Please close the two service windows of a robot's belt housing. A fitter opens them to guide the belts and to reach set screws, so they come off often, with gloves on and an ordinary hex key. Dust and splashes must stay out; there is no pressure and no load beyond a knock.

Datum is the window's centre. The window is 35 mm in x and 34 mm in y. Round it lies a machined seat of 48 × 58 mm with 8 mm corners, sunk 1 mm into the housing. M4 threads, 10 mm deep, lie at y ±22.5. Both windows are alike, which makes 400 covers a year.

A flat plate does this job. I cut it by laser from 2 mm S235: it lies flat under two screws, and being thicker than the seat is deep, it stands 1 mm proud, so a fingernail or blade can lift it.

At 46 × 56 mm with 6 mm corners it has 1 mm of play all round in the seat. It overlaps the window by 5.5 mm at the sides and 11 mm at the ends, which leaves a band for a bead of sealant.

Two 4.5 mm holes match the threads, with 3.25 mm of metal between hole and edge. Two screws are quicker than four, and the seat keeps the cover from turning. The plate is symmetrical, so it can't be fitted wrongly. It is tumbled to take off the laser's burr and then powder-coated.

The part in CadQuery (millimetres):

```python
"""Belt box cover."""

import cadquery as cq

CLEAR = {3: 3.4, 4: 4.5, 5: 5.5, 6: 6.6, 8: 9, 10: 11, 20: 22}  # ISO 273 medium
HATCH_SHEET = 2
WINDOW_COVER = (46, 56, 6)
WINDOW_SCREWS = [(0, 22.5), (0, -22.5)]

width, height, radius = WINDOW_COVER

result = (
    cq.Workplane("XY")
    .box(width, height, HATCH_SHEET, centered=(True, True, False))
    .edges("|Z")
    .fillet(radius)
    .faces(">Z")
    .workplane(origin=(0, 0, HATCH_SHEET))
    .pushPoints(WINDOW_SCREWS)
    .hole(CLEAR[4])
)
```
